Inside each bellows of an air-driven acid pump, two check valves stand on the centre head, and each needs a case that holds its poppet and spring; 4,000 a year are needed. Measured from the floor of its socket, the case enters 16 mm, of which the outer 13 mm are threaded M36 x 1.5 and the rest is 34.5 mm plain, and the floor has a 16 mm passage. The poppet has guide fins 27.6 mm across, a 45° sealing cone from 12 to 21 mm, 52 mm from seat to tail and 5 mm of lift, and must work facing either way; the case has a radius of 21 mm to itself, the bellows' end comes to 69.3 mm, and acid at up to 100 °C and 0.3 MPa fills it.

The same case must serve for suction and discharge, so its far end carries a seat as well as a stop: a 16 mm hole with a 1 mm, 45° chamfer. The room is 52 + 5 = 57 mm long and 28 mm across, which leaves the fins 0.2 mm a side.

PTFE resists the acids. Turning cuts seat, bore and thread in one chucking, so the cone meets its seat squarely. The outside is 36 mm, and the 34 mm nose enters the plain foot of the socket. At that nose the wall is 3 mm, and 0.3 MPa gives 0.3 × 14/3 = 1.4 MPa, low even for hot PTFE.

The end is 7 mm thick, so the case is 64 mm long and stays 5.3 mm clear of the bellows. A slot 5 mm wide and 3 mm deep across the end takes a blade key and needs no extra diameter.

The model, in OpenSCAD:

```openscad
// Valve case.

$fn = 96;

EDGE = 0.5;
PORT_D = 16;  // passage and its 45 degree seat
SEAT = 1;
CASE_D = 36;
CASE_BORE = 28;
CASE_ROOM = 57;
CASE_END = 7;
CASE_NOSE_D = 34;
CASE_NOSE = 4;
DRIVE_W = 5;  // drive: the slot for a blade key
DRIVE_H = 3;

top = CASE_ROOM + CASE_END;
rim = (CASE_D - CASE_NOSE_D) / 2;

module case_body() {
    rotate_extrude()
        polygon([
            // outside, from the nose up
            [CASE_BORE / 2 + EDGE, 0],
            [CASE_NOSE_D / 2, 0],
            [CASE_NOSE_D / 2, CASE_NOSE],
            [CASE_D / 2, CASE_NOSE + rim],
            [CASE_D / 2, top - rim],
            [CASE_D / 2 - rim, top],
            // port, seat and bore, from the top down
            [PORT_D / 2, top],
            [PORT_D / 2, CASE_ROOM + SEAT],
            [PORT_D / 2 + SEAT, CASE_ROOM],
            [CASE_BORE / 2, CASE_ROOM],
            [CASE_BORE / 2, EDGE]
        ]);
}

difference() {
    case_body();
    translate([0, 0, top])
        cube([2 * CASE_D, DRIVE_W, 2 * DRIVE_H], center = true);
}
```
